Work on a 12 tonne press rests on a pair of loose plates that bridge the gap in the bed. Design the plate; two identical ones face each other, 8,000 a year in all.
- The bed is two level steel beams. Measured from its centre line, their top faces run from 44 to 97 mm on each side.
- The user slides the plates by hand to suit the work. A 35 mm shaft must be able to hang down between them when they touch.
- Each plate carries half of 126 kN, at worst all on the centre line.
- It is dropped, hammered near and left oily, and must not take a set.

The plate is a short beam across an 88 mm gap, with a notch in it where the load is greatest. I make it 90 × 200 mm, so it covers both beams with 3 mm over at each end.

The notch is a vee about 66 mm wide and 26 mm deep. Two vees facing each other pass a 42 mm shaft. A 6 mm radius at the root avoids a sharp corner where the plate bends.

At the notch 64 mm of width is left. With 63 kN in mid-gap the moment is 63 kN × 88 mm / 4 = 1.39 kN·m, and at 12.7 mm thick that means about 800 MPa. S355 would need to be about 19 mm thick, and heavier to slide. Wear plate of 450 HB holds it at 12.7 mm and 1.7 kg. It is laser cut, which gives vee and radii in one pass, then tumbled and blackened, since paint would scrape off.

The model, in build123d:

```python
"""Arbor plate."""

from build123d import *

ARBOR_W = 90
ARBOR_L = 200
ARBOR_T = 12.7
ARBOR_R = 2
VEE_W, VEE_DEPTH, VEE_R = 66, 28, 6
CUT = Mode.SUBTRACT

with BuildPart() as plate:
    with BuildSketch() as outline:
        Rectangle(ARBOR_W, ARBOR_L, align=(Align.MIN, Align.CENTER))
        Polygon((0, -VEE_W / 2), (VEE_DEPTH, 0), (0, VEE_W / 2), align=None, mode=CUT)
        root, *corners = outline.vertices().sort_by_distance((VEE_DEPTH, 0, 0))
        fillet(corners, ARBOR_R)
        fillet(outline.vertices().sort_by_distance(root)[0], VEE_R)
    extrude(amount=ARBOR_T)

result = plate.part
```
